- Right-handed propeller that drives a small underwater vehicle ahead and astern; 50 a year.
- Target: about 50 N of thrust at 0.42 N·m and roughly 2,550 rpm. Peak torque is 0.75 N·m.
- It turns in a fixed ring with a 111 mm bore.
- Datum: the face of the steel drive washer, 22 across. The ring reaches 22 mm aft of it. Three fixed struts cross the water 9.5 mm ahead of it.
- The shaft is 7.98 mm. A cross pin, 2.5 × 14, passes through it 3 mm aft of the datum.
- A nut draws a second washer home on a shoulder, 17.96 mm aft of the datum.
- Fresh and sea water, with sand and weed.

A blade with twist is costly to mill and, at 50 a year, doesn't pay for a mould. It is sintered from PA12 powder; only the hub is machined, faced to 18 mm and reamed to 8. The washers stop 17.96 mm apart, so they nip the hub by 0.04 mm and can't crush it.

Three blades reach 108 mm across, which leaves 1.5 mm to the ring. Their pitch is 58 mm: at 2,550 rpm that is 2.5 m/s, close to the 2.3 m/s that 50 N needs through this ring. A tank test must confirm it.

The blades are 29 mm wide at two-thirds radius and thicken towards the hub. With 17 N on each, the root sees about 9 MPa.

A slot across the hub's front face takes the pin. At peak torque each pin end presses with 68 N on 3 × 2.5 mm, or 9 MPa.

The part in CadQuery (millimetres):

```python
"""Stern propeller right. Z points aft along the shaft, and the datum, the drive washer's face, lies at z = 223."""

import math
import cadquery as cq


def polar(radius, angle):
    return radius * math.cos(math.radians(angle)), radius * math.sin(math.radians(angle))


FORE = (1, 0, 0)
PROP_Z = 223
PROP_L = 18
PROP_BORE = 8
PIN_D, PIN_L, PIN_Z = 2.5, 14, 226
TIP_GAP, PROP_PITCH, BLADES, BLADE_Z = 1.5, 58, 3, 231.5
BLADE_ROWS = [(0.16, 16, 5.6), (0.4, 23, 4.4), (0.65, 29, 3.1), (0.87, 27, 2.2), (1.02, 12, 1.5)]  # part of the radius, chord, thickness
PROP_HUB = [(0, PROP_Z), (26, PROP_Z, 0.5), (26, PROP_Z + 6, -20), (19, PROP_Z + PROP_L, -1), (0, PROP_Z + PROP_L)]
NOZZLE_BORE = 111


def half_section(points):
    """The sketch that a turned piece is revolved from."""
    outline = [(p[0] / 2, p[1]) for p in points]
    sketch = cq.Sketch().polygon(outline + outline[:1])
    for d, z, *edge in points:
        if edge:
            corner = sketch.reset().vertices(cq.NearestToPointSelector((d / 2, z, 0)))
            sketch = corner.chamfer(edge[0]) if edge[0] > 0 else corner.fillet(-edge[0])
    return sketch.reset()


def blade_section(radius, chord, thick, hand):
    angle = hand * math.degrees(math.atan2(PROP_PITCH, 2 * math.pi * radius))
    plane = cq.Plane(origin=(radius, 0, BLADE_Z), xDir=(0, *polar(1, angle)), normal=FORE)
    return (
        cq.Workplane(plane)
        .moveTo(chord / 2, 0)
        .ellipseArc(chord / 2, thick / 2, 0, 180)  # back
        .ellipseArc(chord / 2, thick / 2, 180, 360)  # face
        .close()
        .val()
    )


bore = NOZZLE_BORE
hand = 1

radius = bore / 2 - TIP_GAP
sections = [blade_section(part * radius, chord, thick, hand) for part, chord, thick in BLADE_ROWS]
tip = (
    cq.Workplane(origin=(0, 0, BLADE_Z))
    .cylinder(2 * PROP_L, radius)
    .rotate((0, 0, 0), (0, 0, 1), 180)
)
blade = cq.Workplane(obj=cq.Solid.makeLoft(sections)).intersect(tip)

prop = cq.Workplane("XZ").placeSketch(half_section(PROP_HUB)).revolve(360, (0, 0, 0), (0, 1, 0))
for i in range(BLADES):
    prop = prop.union(blade.rotate((0, 0, 0), (0, 0, 1), 25 + i * 360 / BLADES))

prop = prop.cut(cq.Workplane(origin=(0, 0, PROP_Z)).circle(PROP_BORE / 2).extrude(PROP_L))
prop = prop.cut(
    cq.Workplane(origin=(0, 0, PROP_Z))
    .box(PIN_L + 1, PIN_D + 0.3, 2 * (PIN_Z - PROP_Z) + PIN_D + 0.5)  # slot for the drive pin
)

result = prop
```
